This part carries the front bearings of a vertical woodworking spindle under its motor housing; depths count down from the motor housing's end face, which has a 110 mm bore, a 156 mm neck and six M6 threads on radius 67. Inside, it holds two 80 mm bearings with a spacer, from 4 to 56 deep, above a cap screwed to its lower face at 60 with eight M4 on radius 44, and it lets a 70 mm shaft nut through above them; outside, it carries a 100 mm bore bearing from 42 to 50 with an M100 x 1.5 nut below and a gear of 111 bore above, and a cover of 152 bore, its top face 6 deep, held by four M6 on radius 86. Counted anticlockwise from above, from one of the housing's M6 threads, a cap screw stands at 0 degrees, a cover screw at 45 and the sealing air at 200. The air arrives on radius 74 and must leave on radius 44 at the lower face without crossing the bearings, while the shaft brings 1,500 N sideways at 86 deep and 5 kN downward.

Everything at the nose takes its centre from this piece, so it is turned from thick C45 tube. The 80 bearing bore and the 109.98 spigot, 14 long, are ground in one holding.

The bore ends at a 74 shoulder, which backs the upper bearing and passes the 70 nut. The flange is 186 across and 6 thick, so the cover's screw heads on radius 86 stand 3 mm clear of the neck. Inside radius 76 it is 10 thick; there the six M6 screws pull it up, and the same step, 151.88 across, centres the cover.

Below, a 105 land stops the outer bearing and clears the gear by 3 mm. A groove ends the M100 thread.

The air goes down 3 mm drillings joined by a plugged cross hole in the flange. The lower one runs in the 10 mm wall, 2.5 mm from the bearing bore.

The part in CadQuery (millimetres):

```python
"""Nose housing. Heights count up from the shaft's lower end, 86 below the motor housing's end face."""

from math import cos, radians, sin
import cadquery as cq

EDGE = 0.5  # break on turned edges
SNUG = 0.02
SLIP = 0.12
COARSE = {2: 0.4, 3: 0.5, 4: 0.7, 5: 0.8, 6: 1, 8: 1.25, 10: 1.5}


def polar(r, angle):
    return (r * cos(radians(angle)), r * sin(radians(angle)))


NECK_Z = 86
NECK_BORE = 110
FRONT = (50, 80, 16, 8.7, 19)
RING_BEARING = (100, 116, 8, 4, 48)
FRONT_Z = 30
SPACER_H = 20
SPACER_Z = FRONT_Z + FRONT[2]
FRONT_TOP = SPACER_Z + SPACER_H + FRONT[2]
SHOULDER_D = 74
NOSE_Z = 26
NOSE_TOP = 100
FLANGE_D, FLANGE_Z, REGISTER_D = 186, 80, 152
RING_BEARING_Z = 36
INNER_LAND_D = 105
RING_BEARING_TOP = RING_BEARING_Z + RING_BEARING[2]
DUCT_ANGLE, DUCT_R, NOSE_DUCT_R, DUCT_D, THROTTLE_D = 200, 74, 44, 3, 2.5  # the sealing air's way past the bearings to the lower face
NOSE_CROSS_Z = 83
DUCT_SEAL = 4
FACE_CORD = 1.5
FACE_GROOVE = 1.2
CASE_TOP = 76

# Radii of the turned outline
bearing_r = RING_BEARING[0] / 2
groove_r = bearing_r - 1.2
land_r = INNER_LAND_D / 2
register_r = (REGISTER_D - SLIP) / 2
flange_r = FLANGE_D / 2
neck_r = (NECK_BORE - SNUG) / 2
bore_r = FRONT[1] / 2
shoulder_r = SHOULDER_D / 2

outline = [
    # outside, from below
    (bearing_r - EDGE, NOSE_Z),
    (bearing_r, NOSE_Z + EDGE),
    (bearing_r, RING_BEARING_Z - 2.5),
    (groove_r, RING_BEARING_Z - 2.5),
    (groove_r, RING_BEARING_Z + 1),
    (bearing_r, RING_BEARING_Z + 1),
    (bearing_r, RING_BEARING_TOP),
    (land_r - EDGE, RING_BEARING_TOP),
    (land_r, RING_BEARING_TOP + EDGE),
    (land_r, CASE_TOP),
    (register_r - EDGE, CASE_TOP),
    (register_r, CASE_TOP + EDGE),
    (register_r, FLANGE_Z),
    (flange_r - EDGE, FLANGE_Z),
    (flange_r, FLANGE_Z + EDGE),
    (flange_r, NECK_Z - EDGE),
    (flange_r - EDGE, NECK_Z),
    (neck_r, NECK_Z),
    (neck_r, NOSE_TOP - EDGE),
    (neck_r - EDGE, NOSE_TOP),
    # inside, from above
    (shoulder_r + EDGE, NOSE_TOP),
    (shoulder_r, NOSE_TOP - EDGE),
    (shoulder_r, FRONT_TOP + EDGE),
    (shoulder_r + EDGE, FRONT_TOP),
    (bore_r, FRONT_TOP),
    (bore_r, NOSE_Z + EDGE),
    (bore_r + EDGE, NOSE_Z),
]
body = cq.Workplane("XZ").polyline(outline).close().revolve(360, (0, 0), (0, 1))

bottom = cq.Workplane("XY", origin=(0, 0, NOSE_Z))
top = cq.Workplane("XY", origin=(0, 0, NECK_Z))

# cap screws; a blind thread has three pitches of core hole under it
cap_screws = bottom.polarArray(44, 0, 360, 8)
body = body.cut(cap_screws.circle(4 / 2).extrude(13))
body = body.cut(
    bottom.polarArray(44, 0, 360, 8)
    .circle((4 - COARSE[4]) / 2)
    .extrude(13 + 3 * COARSE[4])
)

# nose screws
body = body.cut(top.polarArray(67, 0, 360, 6).circle(6.6 / 2).extrude(CASE_TOP - NECK_Z))

# flange screws
body = body.cut(top.polarArray(86, 45, 360, 4).circle(6.6 / 2).extrude(FLANGE_Z - NECK_Z))

# zero mark
body = body.cut(top.pushPoints([polar(88, 270)]).circle(3 / 2).extrude(-3))

# sealing air in, with the counterbore for an O-ring between two faces
air_in = [polar(DUCT_R, DUCT_ANGLE)]
body = body.cut(top.pushPoints(air_in).circle(DUCT_D / 2).extrude(NOSE_CROSS_Z - NECK_Z - 0.5))
body = body.cut(top.pushPoints(air_in).circle(DUCT_SEAL / 2 + FACE_CORD).extrude(-FACE_GROOVE))

# its cross way
cross = cq.Workplane(
    cq.Plane(
        origin=(*polar(FLANGE_D / 2, DUCT_ANGLE), NOSE_CROSS_Z),
        xDir=(0, 0, 1),
        normal=(*polar(-1, DUCT_ANGLE), 0),
    )
)
body = body.cut(cross.circle(THROTTLE_D / 2).extrude(FLANGE_D / 2 - NOSE_DUCT_R))

# its way down beside the bearings
body = body.cut(
    bottom.pushPoints([polar(NOSE_DUCT_R, DUCT_ANGLE)])
    .circle(DUCT_D / 2)
    .extrude(NOSE_CROSS_Z - NOSE_Z + 2)
)

# its plug
body = body.cut(cross.circle(3 / 2).extrude(4.5))

result = body
```
